When a robot arm is jogged past its range, a fixed stop on the base has to catch the arm's flank with 3.2 kN across the stop's axis. It stands on a 10 mm aluminium deck, in a 16 mm bore 3.5 mm deep with a 9 mm hole on through the deck, and can be reached from below; the arm's flat flank starts 10 mm above the deck. A polyurethane sleeve, 15.6 mm bore, 24 mm outside and 14.5 mm long, goes over the stop to soften the blow. The hall is dry, and 2,000 stops are needed a year.

The blow is sideways, so a spigot takes it and not a screw: 15.96 mm across and 3 mm long, in the deck's 16 mm bore. Above it a foot, 24 mm across and 3.5 mm high, bears on the deck and keeps the stop from tipping. An M8 thread from below leaves the outside free of screws.

The pin is 16 mm, which stretches the sleeve by 0.4 mm so that it stays on. It ends 18 mm above the deck, flush with the sleeve, and so overlaps the flank by 8 mm. With the force at mid-overlap, the lever to the foot's top is 10.5 mm: 33.6 Nm on a 16 mm section with an 8 mm hole gives about 90 MPa, well under yield.

It is all round, so it is turned from free-cutting steel bar and zinc plated.

CAD program (FreeCAD, mm):

```python
"""Shoulder stop. Its spigot takes the blow; it is screwed from inside the base."""

import math
import FreeCAD as App
import Part
from FreeCAD import Vector

PITCH = {2.5: 0.45, 3: 0.5, 4: 0.7, 5: 0.8, 6: 1, 8: 1.25}
LEAD_IN = 0.5
FIT = 0.04  # off a spigot's diameter
STOP_D = 24
STOP_H = 18
STOP_PIN = 16
STOP_FOOT = 3.5
STOP_SUNK = 3
STOP_THREAD_L = 11.5


def turned(profile):
    """A profile of (diameter, z), revolved about Z."""
    points = [Vector(d / 2, 0, z) for d, z in profile]
    section = Part.Face(Part.makePolygon(points + points[:1]))
    return section.revolve(Vector(0, 0, 0), Vector(0, 0, 1), 360)


def drill_depth(size, thread):
    return thread + 3 * PITCH[size]


def tapped(size, mouth, end):
    """Blind threads, with the tap drill three pitches deeper."""
    core, floor = size - PITCH[size], mouth + math.copysign(drill_depth(size, abs(end - mouth)), end - mouth)
    return turned([(0, mouth), (size, mouth), (size, end), (core, end), (core, floor), (0, floor)])


def sleeve(bore, d, z0, z1, edge=LEAD_IN):
    """A ring with chamfered outer edges."""
    return turned([(bore, z0), (d - 2 * edge, z0), (d, z0 + edge), (d, z1 - edge), (d - 2 * edge, z1), (bore, z1)])


stop = sleeve(0, STOP_PIN - FIT, -STOP_SUNK, 1)
stop = stop.fuse(sleeve(0, STOP_D, 0, STOP_FOOT))
stop = stop.fuse(sleeve(0, STOP_PIN, 1, STOP_H)).removeSplitter()
stop = stop.cut(tapped(8, -STOP_SUNK, STOP_THREAD_L - STOP_SUNK))

result = stop
Part.show(result)
```
